- A hand knob closes the hatch of a survey drone. This part is what the knob screws into, and it bridges the hatchway.
- Datum: the top of the coaming, directly under the knob's axis.
- The coaming has a cross bar here, 18 wide and 4 thick. Two frame arms are bonded to the bar from below and hold it down against the knob's pull; their inner faces stand 91 to each side.
- The knob has an M6 shank, whose end comes down to about 31 above the datum.
- A boss under the hatch, 24 × 20, must land on this part at a height of 40. That height sets the squeeze of the hatch's seal.
- A cross rib in the hatch stands 10 ahead of the axis, from 6 above the datum upward.
- The hatch's frame runs round the opening, from 3 to 6 above the datum; beside this part its inner edge is about 87 to each side.
- Pull: 60 N while closed; the knob is undone at every battery change.
- Outdoor air and sun. 120 a year.

The pull is small but constant, and it has to reach both frame arms, because the thin cross bar alone would bow. So the part is a shallow bridge, 172 mm long and 16 mm wide, bonded along the bar. It rises from 4 mm at the ends to 40 mm under the boss, much as the bending moment does. The last 5 mm to each arm, where the hatch's frame comes down, is left to the bar itself: 30 N × 5 mm on its 18 × 4 mm section gives 3.1 MPa.

It is printed in ASA, which stands sunlight. It lies on its side on the printer, so bending pulls along the layers and not across them.

The flat top is 18 mm long. A hole 13 mm deep takes a melted-in M6 metal insert, since frequent turning would wear a plastic thread. It is 8 mm wide: a 7 mm hole would be 1 mm too narrow for the usual M6 insert, which would push up plastic and could split the layers. That still leaves 4 mm of plastic on each side. At 16 mm wide, the block stays 2 mm clear of the hatch's rib. Two 14 mm holes lighten the middle.

The model, in CadQuery:

```python
"""Knob block. Bridges the hatchway, and takes the knob's pull into both arms of the battery frame"""

import cadquery as cq

KNOB_BLOCK_X = 86
KNOB_BLOCK_H = 40

post = (
    cq.Workplane("XZ")
    .polyline([(-KNOB_BLOCK_X, 0), (KNOB_BLOCK_X, 0), (KNOB_BLOCK_X, 4), (9, KNOB_BLOCK_H), (-9, KNOB_BLOCK_H), (-KNOB_BLOCK_X, 4)])
    .close()
    .pushPoints([(-19, 12), (19, 12)])
    .circle(7)
    .extrude(8, both=True)
    .faces(">Z")
    .workplane(origin=(0, 0, KNOB_BLOCK_H))
    .hole(8, 13)  # for the melted-in M6 insert
)

result = post
```
